- Closes the gap between a touchscreen and the instrument panel in front of it, against dust and wiping fluid.
- Screen glass: 165 x 100 mm, flat.
- Panel opening: 151 x 84.5 mm, on the same centre. The panel's rear face is flat round it.
- The screen's own mounts fix the gap at 1 mm.
- The visible picture is 143.4 x 79.3 mm and must stay clear.
- The touch surface must not be loaded hard. The part must stay in place while the screen is fitted from behind.
- 5 to 40 °C; 1,000 a year.

A fixed 1 mm gap needs something soft that fills it without pressing hard on the glass. Foam 1.5 mm thick is squeezed by a third, which closes the gap and takes up small errors in the mounts.

The frame is 164 x 99 mm outside, half a millimetre inside the glass edge all round. Inside it is 152 x 85.5 mm, half a millimetre back from the panel opening, so it can't be seen from straight in front and stays well clear of the picture. That leaves bands 6 and 6.75 mm wide, enough to handle and to stick.

Adhesive on one face holds it to the panel while the screen goes in. A steel-rule die cuts it from sheet; the 1 mm corners suit the bent rule.

The model, in CadQuery:

```python
"""Screen gasket."""

import cadquery as cq

WINDOW_W = 160
WINDOW_H = 93.5
BEVEL = 4.5
GLASS_W = 165
GLASS_H = 100
GASKET_T = 1.5
THROAT = (WINDOW_W - 2 * BEVEL, WINDOW_H - 2 * BEVEL)
GASKET_OUTSIDE, GASKET_INSIDE = (GLASS_W - 1, GLASS_H - 1), (THROAT[0] + 1, THROAT[1] + 1)

opening = (
    cq.Workplane("XY")
    .rect(*GASKET_INSIDE)
    .extrude(GASKET_T)
    .edges("|Z")
    .fillet(1)
)

gasket = (
    cq.Workplane("XY")
    .rect(*GASKET_OUTSIDE)
    .extrude(GASKET_T)
    .edges("|Z")
    .fillet(1)
    .cut(opening)
)

result = gasket
```
